Inside a robot's hollow forearm, a bundle of wires about 8 mm thick must be held in the middle, so that it twists only in the stretch behind and doesn't pull on the motors in front. The casting has a 56 mm bore, 28 mm deep, whose floor opens into a 48 mm hole. The harness arrives complete, with plugs too large for any hole that would grip the wires. It moves with every turn of the roll axis, ±150°, and the wires are greased. The yearly need is 300.

Because the plugs are already on, the holder must open sideways. It is a disc of nitrile rubber, which stands grease and grips without cutting the insulation. A 1 mm slit runs from the centre hole to the rim: the fitter opens it, lays the wires in and pushes the disc home.

The disc is 56.8 mm across for the 56 mm bore. Pressing it in takes about 2.5 mm off its circumference, more than the slit's width, so the slit closes and the hole shrinks. A hole of 8.5 mm would shrink only to about 7.9 mm. That barely touches an 8 mm bundle, and the greased wires would twist through it. So the hole is cut to 7 mm; it closes to about 6.5 mm when empty, and grips. The same squeeze holds the disc in the casting, and no screw or clip is needed.

At 8 mm thick it stays square in the bore and rests on the 4 mm step round the hole behind. The shape is flat, so it is cut by water jet from sheet, with no mould to pay for; a laser would char rubber this thick.

CAD program (build123d, mm):

```python
"""Cable bush."""

import math
from build123d import *

CUT = Mode.SUBTRACT
HERE = Location()


def outline(points):
    """A face through corners (u, v), or (u, v, radius) where the corner is rounded."""
    turns = []
    for k, point in enumerate(points):
        here, before, after = (Vector(*p[:2]) for p in (point, points[k - 1], points[(k + 1) % len(points)]))
        if len(point) > 2 and point[2]:
            a, b = (before - here).normalized(), (after - here).normalized()
            half = math.acos(a.dot(b)) / 2
            run = point[2] / math.tan(half)
            turns.append([here + a * run, here + (a + b).normalized() * point[2] * (1 / math.sin(half) - 1), here + b * run])
        else:
            turns.append([here])
    edges = []
    for turn, following in zip(turns, turns[1:] + turns[:1]):
        if len(turn) > 1:
            edges.append(Edge.make_three_point_arc(*turn))
        if (following[0] - turn[-1]).length > 1e-6:
            edges.append(Edge.make_line(turn[-1], following[0]))
    face = Face(Wire(edges))
    return face if face.normal_at().Z > 0 else outline(points[::-1])


def oblong(u0, u1, v0, v1, r=0):
    return [(u0, v0, r), (u1, v0, r), (u1, v1, r), (u0, v1, r)]


def pad(points, height, at=HERE, draft=0, both=False, mode=Mode.ADD):
    extrude(at * outline(points), height, taper=draft, both=both, mode=mode)


def turned(profile, at=HERE, mode=Mode.ADD):
    """Revolves (radius, height) corners about the work plane's normal."""
    revolve(at * Rot(90, 0, 0) * outline(profile), Axis(at.position, Plane(at).z_dir), mode=mode)


BUSH = (56, 8, 28)  # bore of the seat in the casting, thickness of the bush, depth of the seat
BUSH_BORE, BUSH_SLIT = 7, 1  # it is opened at the slit and put round the wires, 8 across; its seat then closes it on them, to 6.5 if empty

with BuildPart() as bush:
    turned(oblong(BUSH_BORE / 2, BUSH[0] / 2 + 0.4, 0, BUSH[1]))
    pad(oblong(0, BUSH[0], -BUSH_SLIT / 2, BUSH_SLIT / 2), BUSH[1], mode=CUT)

result = bush.part
```
